This cap closes the rear of a servo motor in a machine-tending robot and carries its terminal box. Take the rear shield's outer face and the motor axis as datum.

The shield offers a spigot 10 mm high and 100 mm in diameter, with one flat 42 mm from the axis. In the flat are two M4 threads, 12 mm to each side and 5 mm up. An encoder of 46 mm diameter stands up to 32 mm, and its leads need another 12 mm or so above it. The motor body is 112 mm across its flats.

The terminal box sits on the flat's side, flush against the cap and over those M4 screws. It needs two M5 threads 36 mm apart, 30 mm up, and a 14 mm way for leads between them. Coolant mist is everywhere. Quantity: 180 a year.

The spigot's flat decides the shape. A 115 mm square outside leaves 7.4 mm of wall around the round part, but 15.4 mm at the flat. All the fastenings go there: two countersunk M4 into the spigot, two M5 threads 9 mm deep and the 14 mm lead way. The M4 heads have to be countersunk, since the terminal box lies on top of them.

The room follows the spigot with 0.05 mm of play, so the flat also turns the cap to its one right position. At 48 mm deep it leaves 16 mm above the encoder for leads. Bare metal joints would let the coolant mist in, so the cap's rim, the two M4 heads and the terminal box's seat all get sealant at assembly.

At 180 a year a die wouldn't pay, so the cap is milled from a 6061 block, with the side holes drilled in a jig. The roof is 5 mm thick, rising in two low round steps to 8 mm at the middle.

CAD program (build123d, mm):

```python
"""Main motor cap."""

import math
from typing import NamedTuple
from build123d import *

PITCH = {3: 0.5, 4: 0.7, 5: 0.8, 6: 1, 8: 1.25, 10: 1.5, 12: 1.75, 16: 2}
CLEAR = {3: 3.4, 4: 4.5, 5: 5.5, 6: 6.6, 8: 9, 10: 11, 12: 13.5, 16: 17.5}


class Motor(NamedTuple):
    width: float  # of the cap
    flats: float  # of the housing
    diagonal: float
    length: float
    cap: float  # its depth
    flange: float
    square: bool  # a square flange
    pilot: float
    stator: float
    stack: float
    rotor: float
    rotor_bore: float
    shaft: float
    shaft_end: float
    front: str  # bearings
    rear: str
    seal: tuple
    brake: tuple  # outside, length, screw circle, screw, bore
    tie: int
    tie_pcd: float


MAIN = Motor(115, 112, 128, 246, 56, 152, False, 95, 100, 75, 62, 40, 19, 45, "6205", "6003", (25, 40, 7), (103, 43, 90, 5, 19), 5, 115)
CAP_SPIGOT = 10
CAP_CORNER, CAP_RING_H, CAP_RINGS, CAP_ROOF = 10, 1.5, (0.72, 0.5), 8
TERMINAL_X = 26
TERMINAL_SCREWS = 36
TERMINAL_WAY = 14


def facing(way, x=0, y=0, z=0):
    """A plane through x, y, z whose normal points that way."""
    normal = {"X": (1, 0, 0), "Y": (0, 1, 0), "Z": (0, 0, 1)}[way[1]]
    return Plane((x, y, z), (0, 1, 0) if way[1] == "X" else (1, 0, 0), Vector(normal) * (1 if way[0] == "+" else -1))


def outline(points, plane=Plane.XY, rounded=0):
    """A closed sketch through points. A point with a third number has a corner of that radius."""
    with BuildSketch() as sketch:
        with BuildLine():
            Polyline(*[p[:2] for p in points], close=True)
        make_face()
        for p in points:
            if radius := p[2] if len(p) > 2 else rounded:
                fillet(sketch.vertices().sort_by_distance((*p[:2], 0))[0], radius)
    return plane * sketch.sketch


def oblong(along, across, radius=0, plane=Plane.XY):
    return outline([(-along / 2, -across / 2), (along / 2, -across / 2), (along / 2, across / 2), (-along / 2, across / 2)], plane, radius)


def turned(profile, plane=Plane.XY, mode=Mode.ADD):
    """Revolves a profile of (radius, height) about the plane's normal."""
    half = Plane(plane.origin, plane.x_dir, -plane.y_dir)
    return revolve(outline(profile, half), Axis(plane.origin, plane.z_dir), mode=mode)


def tube(bore, od, low, high):
    return [(bore / 2, low), (od / 2, low), (od / 2, high), (bore / 2, high)]


class Holes(NamedTuple):
    face: Plane  # its normal points out of the metal
    at: list
    d: float
    depth: float
    pitch: float = 0  # of a thread
    through: bool = False
    head: tuple = ()  # counterbore: diameter and depth
    sink: float = 0  # countersink's diameter
    reamed: bool = False

    def places(self, below=0):
        """Where each screw sits."""
        return [self.face.location * Pos(u, v, -below - (self.head[1] if self.head else 0)) for u, v in self.at]

    def pilot(self):
        """Diameter and depth of what is drilled first."""
        if not self.pitch:
            return self.d, self.depth
        return math.ceil(round((self.d - self.pitch) * 10, 3)) / 10, self.depth + (0 if self.through else 3 * self.pitch)


def tapped(face, at, m, depth, through=False):
    return Holes(face, at, m, depth, PITCH[m], through)


def countersunk(face, at, m, depth):
    return Holes(face, at, CLEAR[m], depth, through=True, sink=2.24 * m)


def drill(*patterns):
    """Cuts patterns of holes in the part that is being built."""
    bits = []
    for h in patterns:
        r, (pilot, deep) = h.d / 2, h.pilot()
        profile = [(0, -deep), (pilot / 2, -deep), (pilot / 2, -h.depth), (r, -h.depth)] if deep > h.depth else [(0, -h.depth), (r, -h.depth)]
        if h.head:
            profile += [(r, -h.head[1]), (h.head[0] / 2, -h.head[1]), (h.head[0] / 2, 0)]
        else:
            profile += [(r, r - h.sink / 2), (h.sink / 2, 0)] if h.sink else [(r, 0)]
        bit = Solid.revolve(outline([*profile, (0, 0)], Plane.XZ).face(), 360, Axis.Z)
        bits += [bit.moved(h.face.location * Pos(u, v)) for u, v in h.at]
    add(bits, mode=Mode.SUBTRACT)


def cap_room(m, play=0, plane=Plane.XY):
    """The spigot that carries the cap: round, with a flat that clocks it."""
    r = m.width / 2 - 7.5 + play
    with BuildSketch() as room:
        Circle(r)
        with Locations((r - 8, 0)):
            Rectangle(20, 2 * r, align=(Align.MIN, Align.CENTER), mode=Mode.SUBTRACT)
        fillet([v for v in room.vertices() if v.X > 0 and abs(v.Y) > 1], 10 + play)
    return plane * room.sketch


def cap_holes(m):
    side = facing("+X", m.width / 2)
    return {"cap": countersunk(side, [(-12, CAP_SPIGOT / 2), (12, CAP_SPIGOT / 2)], 4, 15.5),
            "box": tapped(side, [(way * TERMINAL_SCREWS / 2, m.cap - TERMINAL_X) for way in (-1, 1)], 5, 9),
            "leads": Holes(side, [(0, m.cap - TERMINAL_X)], TERMINAL_WAY, 16, through=True)}


m = MAIN

top = m.cap - len(CAP_RINGS) * CAP_RING_H
with BuildPart() as cap:
    extrude(oblong(m.width, m.width, CAP_CORNER), top)
    chamfer(cap.faces().sort_by(Axis.Z)[-1].edges(), 1)
    for k, share in enumerate(CAP_RINGS):
        turned(tube(0, round(share * m.width), top + k * CAP_RING_H, top + (k + 1) * CAP_RING_H))
    extrude(cap_room(m, 0.05), m.cap - CAP_ROOF, mode=Mode.SUBTRACT)
    drill(*cap_holes(m).values())

result = cap.part
```
